Needed 100,000 times a year, this is the floor of a micro servo's housing: it meets a 22.5 × 11.5 mm case with 1 mm corners at 3.8 mm above its own underside, supports the circuit board and takes the heads of the case screws. From the middle of the underside, the screws (1 mm shank, head 1.9 × 0.8) stand at (±9.8, ±4.3); the board, 19 × 9.5 × 0.8 and cut away to 1.65 mm radius round the screws, has its lower face at 2.4 with parts and lead up to 1.1 tall beneath; and lips 0.35 thick hang 0.55 below the seam, their inner faces at y = ±4.95 (10.4 long, centred at x = -2.7) and x = ±10.45 (5 long). A flat lead, 3.3 × 1.1 mm, leaves at the -x end, where the case's 3.5 mm wide tongue reaches down to 2.28 and must squeeze it by about a quarter, and nothing may stand out below the base.

The screws and the board want the same four corners, so one post does both jobs there. Each is 1.45 mm in radius with a 1.2 mm hole, and a ledge of 2.1 mm radius round it carries the board's corner at 2.4. That leaves 1.6 mm above a 0.8 mm floor for the parts beneath.

The heads sit in corner recesses 1 mm deep, 0.2 more than their height, so the base stands flat. The recesses are open to the outside, which spares thin slivers of wall.

The lead's notch is 3.7 mm wide with its floor at 1.43. With the tongue at 2.28 this leaves 0.85 mm for a 1.1 mm lead. A rebate takes the lips with 0.1 mm of play.

Injection moulding in glass-filled nylon forms all of it in one shot, with 0.5° of draft outside and the parting at the rim.

CAD program (CadQuery, mm):

```python
"""Bottom cover."""

import cadquery as cq

LENGTH, WIDTH, CORNER_R = 22.5, 11.5, 1.0
EDGE_R = 0.3
WALL, DRAFT, ROOT_R, LEAD_IN = 0.8, 0.5, 0.2, 0.3
Z_SEAM = 3.8
Z_DECK = 15.7
PLAY = 0.1
ROOM_L, ROOM_W = LENGTH - 2 * WALL, WIDTH - 2 * WALL
LIP_W, LIP_H, SIDE_LIP_X, SIDE_LIP_L, END_LIP_L = 0.35, 0.55, -2.7, 10.4, 5.0  # stepped lower seam
SCREW_X = 9.8
SCREW_Y = 4.3
SCREW_HOLE = 1.2
POST_R = 1.45
LEDGE_R = 2.1
HEAD_ROOM, Z_HEAD = 2.4, 1.0
SCREWS = [(sx * SCREW_X, sy * SCREW_Y) for sx in (-1, 1) for sy in (-1, 1)]
MOTOR_L = 11.5
Z_UNDER_DECK = Z_DECK - WALL
BOARD_T = 0.8
BOARD_PLAY = 0.2
Z_BOARD = Z_UNDER_DECK - MOTOR_L - BOARD_PLAY - BOARD_T
CORE_D = 1.1
NOTCH_W, LEAD_GRIP = 3.7, 0.85  # the gap that squeezes the lead
Z_LEAD = Z_BOARD - CORE_D / 2


def level(z):
    return cq.Workplane("XY", origin=(0, 0, z))


def room_plan(post_r=POST_R):
    """The inside of the case, less the screw posts."""
    return (
        cq.Sketch()
        .rect(ROOM_L, ROOM_W)
        .push(SCREWS)
        .circle(post_r, mode="s")
        .clean()
        .reset()
        .vertices()
        .fillet(2 * ROOT_R)
        .reset()
    )


def pocket(plan, z_mouth, z_floor):
    """What a core leaves free: drafted, and rounded at its floor."""
    return (
        level(z_mouth)
        .placeSketch(plan)
        .extrude(z_floor - z_mouth, taper=DRAFT)
        .faces("<Z")
        .edges()
        .fillet(ROOT_R)
    )


outline = cq.Sketch().rect(LENGTH, WIDTH).vertices().fillet(CORNER_R).reset()
cover = (
    level(Z_SEAM)
    .placeSketch(outline)
    .extrude(-Z_SEAM, taper=DRAFT)
    .faces("<Z")
    .edges()
    .fillet(EDGE_R)
)

# Room for the board, which lies on a ledge round each post
cover = cover.cut(level(Z_SEAM).placeSketch(room_plan()).extrude(Z_BOARD - Z_SEAM))
cover = cover.cut(pocket(room_plan(LEDGE_R), Z_BOARD, WALL))

# Lead-in for the board on the posts, and the rebate for the lips
post_tips = (
    level(Z_SEAM - LEAD_IN)
    .pushPoints(SCREWS)
    .eachpoint(cq.Solid.makeCone(POST_R, POST_R - LEAD_IN, LEAD_IN))
)
lead_in = level(Z_SEAM).rect(ROOM_L, ROOM_W).extrude(-LEAD_IN).cut(post_tips)
cover = cover.cut(lead_in)

side_lips = (
    level(Z_SEAM)
    .pushPoints([(SIDE_LIP_X, side * (ROOM_W + LIP_W) / 2) for side in (-1, 1)])
    .rect(SIDE_LIP_L + 2 * PLAY, LIP_W + 2 * PLAY)
    .extrude(-(LIP_H + PLAY))
)
end_lips = (
    level(Z_SEAM)
    .pushPoints([(side * (ROOM_L + LIP_W) / 2, 0) for side in (-1, 1)])
    .rect(LIP_W + 2 * PLAY, END_LIP_L + 2 * PLAY)
    .extrude(-(LIP_H + PLAY))
)
cover = cover.cut(side_lips).cut(end_lips)

# Notch for the lead
cover = cover.cut(
    level(Z_LEAD - LEAD_GRIP / 2)
    .center((WALL - LENGTH) / 2, 0)
    .rect(2 * WALL, NOTCH_W)
    .extrude(Z_SEAM)
)

# Corner recesses for the screw heads
cover = cover.cut(
    level(0)
    .rarray(2 * SCREW_X + HEAD_ROOM, 2 * SCREW_Y + HEAD_ROOM, 2, 2)
    .rect(2 * HEAD_ROOM, 2 * HEAD_ROOM)
    .extrude(Z_HEAD)
    .edges("|Z")
    .fillet(HEAD_ROOM / 2)
)
cover = cover.cut(level(0).pushPoints(SCREWS).circle(SCREW_HOLE / 2).extrude(Z_SEAM))

result = cover
```
